- Cross handle of a lathe chuck's key, pulled with both hands.
- It sits in a 12.1 mm hole through a 24 mm round stem, equal on both sides.
- An M6 set screw comes down the stem's axis onto the middle of the handle and must keep it from sliding or turning.
- The hardest permitted pull is 176 N m; daily work takes half. The chuck's gears are at their limit there, so the handle shouldn't invite more.
- A hand covers about 80 mm of it.
- Bare, oily hands; 6,000 a year.

Bright 12 mm bar already fits the hole, so only the ends and the notch need cutting.

The length is a compromise. At 260 mm, hands centred 40 mm from the ends pull at 90 mm: 176 / (2 × 0.09) = 980 N each at the limit, and 490 N in daily work. A longer bar would be easier on the turner, but would also make it easy to overload the gears.

At the stem's face the bending is 980 N × 78 mm = 76 N m, or 76,000 / 170 mm³ ≈ 450 MPa. Mild steel would bend, so it is 42CrMo4, hardened and tempered to about 42 HRC and blackened.

A notch 1 mm deep and 8 long at the middle gives the set screw a flat seat. Its ends stop the bar from sliding and its floor stops it from turning. Both ends have 1 mm chamfers for the hands and for threading the bar through the stem.

The model, in CadQuery:

```python
"""Key bar."""

import cadquery as cq

KEY_EDGE = 1
BAR_D = 12
BAR_L = 260
BAR_FLAT_L, BAR_FLAT_H = 8, 1  # a notch for the set screw

bar = (
    cq.Workplane("XY")
    .circle(BAR_D / 2)
    .extrude(BAR_L / 2, both=True)
    .edges("%CIRCLE")
    .chamfer(KEY_EDGE)
)
notch = (
    cq.Workplane("XY")
    .box(2 * BAR_FLAT_H, BAR_D, BAR_FLAT_L)
    .translate((-BAR_D / 2, 0, 0))
)

result = bar.cut(notch)
```
